The first reduction of a servo's gear train needs its wheel. A brass motor pinion drives it: 11 teeth, module 0.3, 20°, profile shift +0.4, centres 8.55. At stall the motor gives 11 mN m.

The wheel is carried by a hardened pinion whose teeth are ground down to a stub of 3.53; it must hold there without a key. With the wheel's underside as datum, a bush face lies 0.1 below, the skirt of the output gear reaches over the wheel 1.5 above, and the next wheel passes 1.6 above. The gear can lift by 0.25, and the wheels may never touch.

The wheel turns 46.8 times for each turn of the output, so its own play hardly shows there. The reduction should be a little over 4:1. It runs in grease in a closed case. We make 20,000 servos a year.

With 8.55 between centres and 11 teeth on the pinion, 46 teeth remain for the wheel: 4.18:1. A shift of -0.4 answers the pinion's and keeps the centres standard.

The tooth force is 0.011 / 0.00165 = 6.7 N, so a face of 1.0 in brass C360 is enough. It also leaves 0.5 under the output gear's skirt and 0.6 under the next wheel, at least twice the possible lift.

I allow 0.07 of backlash, which lets the mesh run freely on moulded centres. At the wheel's pitch radius of 6.9 this is 0.58°; divided by 46.8 it is 0.012° at the output.

The wheel is a plain disc, turned and reamed from bar and then hobbed. The 3.5 bore gives 0.03 of press on the stub, and its broken edges help the stub to start straight.

CAD program (FreeCAD, mm):

```python
"""First wheel."""

import math
import FreeCAD as App
import Part
from FreeCAD import Vector


class Gear:
    def __init__(self, module, teeth, shift, backlash=0.0, angle=20.0):
        self.module = module
        self.teeth = teeth
        self.shift = shift
        self.backlash = backlash
        self.angle = angle

    @property
    def pitch_r(self):
        return self.module * self.teeth / 2

    @property
    def tip_r(self):
        return self.pitch_r + self.module * (1 + self.shift)

    @property
    def root_r(self):
        return self.tip_r - 2.25 * self.module


SHIFT = 0.4
WHEEL_1 = Gear(0.3, 46, -SHIFT, 0.07)  # the finest hob is module 0.3
FACE_1 = 1.0
STUB_1 = 3.5
BREAK = 0.1


def section(*points):
    """A closed outline of (x, z) points, to revolve."""
    corners = [Vector(x, 0, z) for x, z in points]
    return Part.Face(Part.makePolygon(corners + corners[:1]))


def polar(r, angle):
    return Vector(r * math.cos(angle), r * math.sin(angle), 0)


def spline(points):
    curve = Part.BSplineCurve()
    curve.interpolate(points)
    return curve.toShape()


def teeth(gear):
    """The outline of an involute gear, with a tooth on +x."""
    pressure = math.radians(gear.angle)
    base_r = gear.pitch_r * math.cos(pressure)
    thickness = gear.module * (math.pi / 2 + 2 * gear.shift * math.tan(pressure)) - gear.backlash
    start_r = max(base_r, gear.root_r)

    def half_angle(r):
        roll = math.acos(min(base_r / r, 1))
        return thickness / (2 * gear.pitch_r) + math.tan(pressure) - pressure - math.tan(roll) + roll

    radii = [start_r + (gear.tip_r - start_r) * (k / 5) ** 1.5 for k in range(6)]
    pitch, foot, edges = 2 * math.pi / gear.teeth, half_angle(start_r), []
    for k in range(gear.teeth):
        flanks = [[polar(r, k * pitch + side * half_angle(r)) for r in radii] for side in (-1, 1)]
        if start_r > gear.root_r:
            edges.append(Part.LineSegment(polar(gear.root_r, k * pitch - foot), flanks[0][0]).toShape())
        edges.append(spline(flanks[0]))
        edges.append(Part.Arc(flanks[0][-1], polar(gear.tip_r, k * pitch), flanks[1][-1]).toShape())
        edges.append(spline(flanks[1]))
        if start_r > gear.root_r:
            edges.append(Part.LineSegment(flanks[1][0], polar(gear.root_r, k * pitch + foot)).toShape())
        edges.append(Part.Arc(*(polar(gear.root_r, k * pitch + a) for a in (foot, pitch / 2, pitch - foot))).toShape())
    return Part.Face(Part.Wire(edges))


def bore_profile(d, length):
    """A through bore with both mouths broken."""
    return section((0, 0), (d / 2 + BREAK, 0), (d / 2, BREAK), (d / 2, length - BREAK), (d / 2 + BREAK, length), (0, length))


gear = WHEEL_1
face = FACE_1
bore = STUB_1

part = teeth(gear).extrude(Vector(0, 0, face))
part = part.cut(bore_profile(bore, face).revolve(Vector(0, 0, 0), Vector(0, 0, 1), 360))

result = part
Part.show(result)
```
